A getter cartridge connects to four fixed pins through four loose metal contacts, and this part keeps the contacts together and apart from each other. The contacts are 6 mm in diameter and 10 mm long, with their axes at 5.7 mm radius, 90° apart. Each has an M2 clamping screw pointing radially outward, 3 mm above its lower end; the screw heads begin at 11.4 mm radius. Leads and sensor wires are welded to the contacts' upper ends, which must stay free for at least 3 mm. Each contact needs a little sideways freedom to find its pin. Two contacts carry 33 V, and the assembly sees ultra-high vacuum and a 450 °C bake. One pump has one, so 200 a year.

The part must insulate in vacuum at 450 °C, so it is alumina: a plain disc pressed along its axis, with the side holes drilled before firing, while the ceramic is soft.

Four 6.3 mm holes give each contact 0.15 mm all round to find its pin. They leave 1.8 mm of ceramic between neighbours. At 21 mm diameter the outer wall is 1.65 mm, and the rim stays 0.9 mm inside the screw heads, so tightening a screw never squeezes the ceramic.

The disc is 6 mm high. The top 4 mm of each contact stands free for welding, and the screws cross the disc at half height with 1.7 mm of ceramic above and below their holes. Those holes are 2.6 mm, loose on an M2 screw, and the disc simply hangs on the four screws. It needs no other fixing.

The model, in build123d:

```python
"""Plug. Alumina body for the four contacts; it hangs on their screws."""

from build123d import *

PLUG_D, PLUG_H, PLUG_HOLE, PLUG_SCREW_HOLE = 21, 6, 6.3, 2.6
CONTACT_BORE = 1.8
PIN_D = 1.6
PIN_R = 5.6
POWER_ANGLES, SIGNAL_ANGLES = (45, 135), (315, 225)  # pins D and A: heater; C: chromel, plus; B: alumel, minus
UP = (Align.CENTER, Align.CENTER, Align.MIN)
PIN_ANGLES = POWER_ANGLES + SIGNAL_ANGLES
CONTACT_R = PIN_R + (CONTACT_BORE - PIN_D) / 2  # each screw draws its contact against the pin

with BuildPart() as plug:
    Cylinder(PLUG_D / 2, PLUG_H, align=UP)
    with PolarLocations(CONTACT_R, len(PIN_ANGLES), PIN_ANGLES[0]):
        Hole(PLUG_HOLE / 2)
        with Locations(Location((0, 0, PLUG_H / 2), (0, 90, 0))):
            Cylinder(PLUG_SCREW_HOLE / 2, PLUG_D / 2, align=UP, mode=Mode.SUBTRACT)

result = plug.part
```
